Each shoulder pad of a worn tool support ends under the arm, where a ladder lock lets the wearer tighten it. This piece holds the lock to the pad. Measured from the lock's fixed bar, which is 3.2 mm thick with 21 mm between the rails, the edge of the pad lies less than 40 mm away. The pad's woven cover can take a seam at least 40 mm long. The pull is up to 78 N, in line with the pad, and must bear evenly across the bar. Expect sweat, rain and rough tugging. Two go on every unit, so 2,000 a year.

The pull is small but often repeated, and the piece must fold tightly round a thin bar. Polyester webbing suits that. At 20 mm wide it leaves 0.5 mm to each rail, so it can't bunch to one side and load half the bar. The webbing is 1.5 mm thick.

From its plain end to the bar the strap measures 78 mm. That spans the gap and leaves about 40 mm on the pad for a box stitch. At the other end it passes round the bar and comes back to lie on itself for 20 mm, where bar tacks close the loop.

The strap is straight, so the pull runs along the weave. It is hot-cut to length, which keeps the ends from fraying, and folded as it is sewn. It has no left or right hand.

CAD program (build123d, mm):

```python
"""Lock strap, drawn in its place on the wearer's right. The origin is the middle of the socket that holds the mast's foot, behind the back plate; -x is forward, +y to his right and +z up along his back.
SHOULDER_LOCK is the middle of the lock's fixed bar, with y along the bar. Belt, toggle and side strap are worked out only to find it, and "pad" in the comments below is the back pad."""

from math import atan2, ceil, cos, degrees, radians, sin, tan
from build123d import *

PLATE_T = 2
CROWN_X, CROWN_HALF, HAT_DEPTH, HAT_SLOPE, WING_SWEEP = -26, 26, 11, 45, 15
SLOT_W = 9
SIDE_SLOT = (27, 53)
SIDE_SLOT_ANGLE = 39
SLOT_EDGE_R = 1.5
WEB_T, BAR_R, FOLD_R, LAP_GAP = 1.5, 1.6, 1.6, 0.05
CLOTH_GAP = 2 * WEB_T  # both legs of a toggle's loop lie between plate and cloth
BELT_BENDS = [(10, -WING_SWEEP, 90), (63, -75, 118), (36, -20, 50), (66, -34, 52)]
LOCK_BAR_PITCH = 13
TOGGLE_BAR = 2.5
LOOP_LAP = 20
SIDE_WEB_W = 20
ANCHOR_FREE = 25
LOCK_STRAP_L = 78
SIDE_BEND, SIDE_LOCK_AT, SIDE_TAIL, SIDE_TAIL_END = (12, -45, 40, -57), 27, [(24, -63, 10, -34), (17, 90, 10, 35)], 140
WING_ROOT = (CROWN_X - HAT_DEPTH, CROWN_HALF + HAT_DEPTH / tan(radians(HAT_SLOPE)))
WING = Location(Plane((*WING_ROOT, 0), x_dir=(-sin(radians(WING_SWEEP)), cos(radians(WING_SWEEP)), 0), z_dir=(cos(radians(WING_SWEEP)), sin(radians(WING_SWEEP)), 0)))
CLOTH = WING * Pos(0, 0, -PLATE_T - CLOTH_GAP)  # outer face of belt and pad


class Bend:
    """One bend of a flat blank: x runs along the blank, y across it and z through its thickness."""

    def __init__(self, before, thick, start, angle, radius, skew):
        self.before, self.angle, self.radius, self.skew = before, angle, radius, skew
        self.k = 0.38 if radius <= thick else 0.43 if radius <= 3 * thick else 0.5
        self.allowance = radians(abs(angle)) * (radius + self.k * thick)
        self.start, self.end = start, start * Pos(self.allowance / cos(radians(skew)), 0, 0)
        self.line = start * Rot(0, 0, skew)
        self.height = thick + radius if angle > 0 else -radius
        self.axis = before * self.line * Pos(0, 0, self.height)

    def at(self, part):
        """Where the blank lies when this part of the bend is done."""
        return self.axis * Rot(0, -self.angle * part, 0) * Pos(-self.allowance * part, 0, -self.height) * self.line.inverse()

    def ruling(self, part):
        return self.line * Pos(self.allowance * part, 0, 0)


class Run:
    """The way of a sheet or strap, from its start through its bends. tip is how far it has come in the flat."""

    def __init__(self, start, thick):
        self.start, self.thick, self.place, self.tip, self.bends = start, thick, start, Pos(), []

    def here(self, ahead=0):
        return self.place * self.tip * Pos(ahead, 0, 0)

    def after(self, number, ahead=0):
        """A place on the straight that follows that bend."""
        return self.bends[number].at(1) * self.bends[number].end * Pos(ahead, 0, 0)

    def straight(self, length, veer=0):
        """veer: the blank itself is cut to a curve, and turns so far on this stretch."""
        self.tip = self.tip * Pos(length / 2, 0, 0) * Rot(0, 0, veer) * Pos(length / 2, 0, 0)
        return self

    def bend(self, straight, angle, radius, skew=0, veer=0):
        self.straight(straight, veer)
        self.bends.append(Bend(self.place, self.thick, self.tip, angle, radius, skew))
        self.place, self.tip = self.bends[-1].at(1), self.bends[-1].end
        return self

    def through(self, bends):
        for bend in bends:
            self.bend(*bend)
        return self

    def wrap(self, axis, angle):
        """Bends round the y axis of a bar, or of a bend in the layer below."""
        seen = self.here().inverse() * axis
        p, d = seen.position, seen.y_axis.direction
        up = p.Z > self.thick / 2
        return self.bend(p.X - p.Y * d.X / d.Y, abs(angle) * (1 if up else -1), p.Z - self.thick if up else -p.Z, degrees(atan2(-d.X / d.Y, 1)))

    def follow(self, bends):
        for bend in bends:
            self.wrap(bend.axis, bend.angle)
        return self

    def onto(self, face, radius):
        """Bends so that the underside comes to lie on that face."""
        seen = self.here().inverse() * face
        normal = seen.z_axis.direction
        skew = atan2(normal.Y / normal.X, 1)
        angle = atan2(-normal.X / cos(skew), normal.Z)
        setback = (radius + self.thick * (angle > 0)) * tan(abs(angle) / 2) / cos(skew)
        return self.bend(seen.position.dot(normal) / normal.X - setback, degrees(angle), radius, degrees(skew))

    def aim(self, straight, way, radius):
        """Bends so that the strap runs on in that direction."""
        seen = (Location((0, 0, 0), self.place.orientation).inverse() * Pos(way)).position
        skew = atan2(seen.Y / (seen.X - 1), 1)
        return self.bend(straight, degrees(atan2(seen.Z, seen.X * cos(skew) + seen.Y * sin(skew))), radius, degrees(skew))

    def sewn_loop(self, bar, lap):
        """Passes round a bar and comes back to lie on itself."""
        leg = self.place
        self.wrap(bar, 200)
        return self.onto(leg * Pos(0, 0, 2 * self.thick + LAP_GAP if self.bends[-1].angle > 0 else -LAP_GAP) * Rot(180, 0, 0), 2 * FOLD_R).straight(lap)

    def backward(self):
        """The same way, from its end to its start."""
        return Run(self.here() * Rot(0, 0, 180), self.thick).follow(self.bends[::-1])

    def spot(self, point):
        """Where the blank lies at that point of the flat."""
        place = self.start
        for bend in self.bends:
            part = (bend.line.inverse() * Pos(point)).position.X / bend.allowance
            if part <= 0:
                break
            place = bend.at(min(part, 1))
        return place

    def shortening(self, outer, x):
        """How much shorter this inner layer is than the outer face, up to x."""
        return sum((a.allowance - b.allowance) * min(max((x - a.start.position.X) / a.allowance, 0), 1) for a, b in zip(outer.bends, self.bends))


def drape(run, flat):
    """The solids of a flat blank laid along its run: an extrusion for each straight, a revolve or loft for each bend."""
    solids, rest = [], flat.face()
    for bend in run.bends:
        first, last = (Plane(bend.ruling(part) * Rot(0, 90, 0)) for part in (0, 1))
        solids.append(bend.before * Solid.extrude(rest.split(first, Keep.BOTTOM).face(), (0, 0, run.thick)))
        steps = max(4, ceil(abs(bend.angle) / 12), ceil(bend.allowance / 12))
        spans, sections = set(), []
        for part in (k / steps for k in range(steps + 1)):
            ends = sorted((v.center() for v in rest.intersect(bend.ruling(part) * Edge.make_line((0, -2000), (0, 2000))).vertices()), key=lambda p: p.Y)
            a, b, up = ends[0], ends[-1], Vector(0, 0, run.thick)
            sections.append(bend.at(part) * Wire.make_polygon([a, b, b + up, a + up]))
            spans.add((round(a.Y, 4), round(b.Y, 4)))
        if len(spans) == 1 and abs(bend.skew) < 1e-6:
            solids.append(Solid.revolve(Face(sections[0]), abs(bend.angle), Axis(bend.axis.position, bend.axis.y_axis.direction * (-1 if bend.angle > 0 else 1))))
        else:
            solids.append(Solid.make_loft(sections))
        rest = rest.split(last, Keep.TOP).face()
    return [*solids, run.place * Solid.extrude(rest, (0, 0, run.thick))]


def back_run(bends, depth=0, thick=0):
    """A layer of the belt or pad, from the middle of the back to the right; its outer face lies depth under the cloth's."""
    middle = Run(Location(Plane.YZ), 0).bend(*bends[0])
    shift = (middle.here().inverse() * CLOTH).position.Z / cos(radians(WING_SWEEP))
    outer = Run(Pos(shift, 0, 0) * middle.start, 0).through(bends)
    return Run(outer.start * Pos(0, 0, -depth - thick), thick).follow(outer.bends) if thick else outer


def strap_flat(run, width, corner=0):
    with BuildSketch() as flat:
        Rectangle(run.tip.position.X, width, align=(Align.MIN, Align.CENTER))
        if corner:
            fillet(flat.vertices(), corner)
    return flat.sketch


def draped(run, flat, left=False):
    with BuildPart() as part:
        add(drape(run, flat))
        if left:
            mirror(about=Plane.XZ, mode=Mode.REPLACE)
    return part.part


BELT = back_run(BELT_BENDS)
SEATED = Pos(SLOT_W / 2 - BAR_R - WEB_T, 0, 0)  # its strap draws a toggle to that side of the slot
SIDE_TOGGLE = WING * Pos(*SIDE_SLOT) * Rot(0, 0, SIDE_SLOT_ANGLE) * SEATED


def anchored(toggle):
    """A strap whose end is looped round a toggle's bar. Both legs go in through the slot and turn the same way over its rounded edge.
    They are free of each other and of the cloth for ANCHOR_FREE; only the LOOP_LAP beyond that is bar-tacked, through both legs and the cover."""
    lap = ANCHOR_FREE + LOOP_LAP
    run = Run(toggle * Pos(lap, 0, LAP_GAP - PLATE_T) * Rot(0, 180, 0), WEB_T).bend(lap - BAR_R - WEB_T - SLOT_EDGE_R, -90, SLOT_EDGE_R)
    return run.wrap(toggle * Pos(0, 0, TOGGLE_BAR), 180).onto(CLOTH, 2 * FOLD_R)


SIDE_STRAP = anchored(SIDE_TOGGLE).follow(BELT.bends[1:2]).bend(*SIDE_BEND)
SHOULDER_LOCK = SIDE_STRAP.here(SIDE_LOCK_AT) * Pos(0, 0, WEB_T + BAR_R) * Rot(0, 0, 180) * Pos(-LOCK_BAR_PITCH, 0, 0)
SIDE_STRAP.wrap(SHOULDER_LOCK * Pos(LOCK_BAR_PITCH, 0, 0), 180).through(SIDE_TAIL).straight(SIDE_TAIL_END)
LOCK_STRAP = Run(SHOULDER_LOCK * Pos(-LOCK_STRAP_L, 0, BAR_R), WEB_T).sewn_loop(SHOULDER_LOCK, LOOP_LAP)
run = LOCK_STRAP
width = SIDE_WEB_W
left = False

result = draped(run, strap_flat(run, width), left)
```
